- Function: the positive end stop of a prosthetic knee, in both directions.
- Datum: the knee's middle plane.
- The knee head, 50 mm wide, turns round the pin with a curved track 10.4 mm wide. When straight, it bears on the pin about 19 mm to each side of the datum.
- Two aluminium cheeks carry the pin in 10 mm reamed holes, from 26 to 33 mm out on each side.
- Bearing flanges are screwed against the cheeks' outer faces and partly cover the holes, so nothing may stand proud.
- It goes in from one side, after the head is in place.
- Load: 5.3 kN across the pin, shared by both sides, with knocks.
- Sweat can reach it.
- Quantity: 3,000 a year.

Each side takes 2.65 kN, 10.5 mm from the middle of its cheek: 27.8 N·m. A 10 mm pin with a 5 mm bore has a modulus of 92 mm³, so it sees about 300 MPa. The bore removes a quarter of the mass and only 6% of the bending strength.

It is turned from 420 stainless steel, hardened against the track's knocks and ground.

The pin has to pass one cheek and the head before it reaches the far cheek. Most of its length is therefore 9.98 mm and slides. Only the last 7 mm, as long as a cheek is thick, is 10.03 mm and presses into the cheek where it went in. The leading end is tapered to find the far hole. At 65.6 mm long it lies 0.2 mm below each outer face, so the flanges sit flat and keep it in.

The part in FreeCAD (millimetres):

```python
"""Stop pin. Runs through the knee head from cheek to cheek; the bearing flanges partly cover its ends."""

import FreeCAD as App
import Part
from FreeCAD import Vector

STOP_D = 10
STOP_BORE = 5
STOP_L = 65.6
STOP_SEAT = 7


def half(outline):
    """The half section of a turned piece."""
    points = [Vector(d / 2, 0, z) for d, z in outline]
    return Part.Face(Part.makePolygon([*points, points[0]]))


def pressed_pin(d, length, seat):
    """Its lower end is a press fit in a reamed hole, through which the rest slides."""
    end = length / 2
    return [(d - 1, end), (d - 0.02, end - 0.8), (d - 0.02, seat - end + 0.5), (d + 0.03, seat - end), (d + 0.03, 0.3 - end), (d - 0.6, -end)]


STOP_PIN = pressed_pin(STOP_D, STOP_L, STOP_SEAT)

pin = half([(STOP_BORE, STOP_L / 2), *STOP_PIN, (STOP_BORE, -STOP_L / 2)]).revolve(Vector(0, 0, 0), Vector(0, 0, 1), 360)

result = pin
Part.show(result)
```
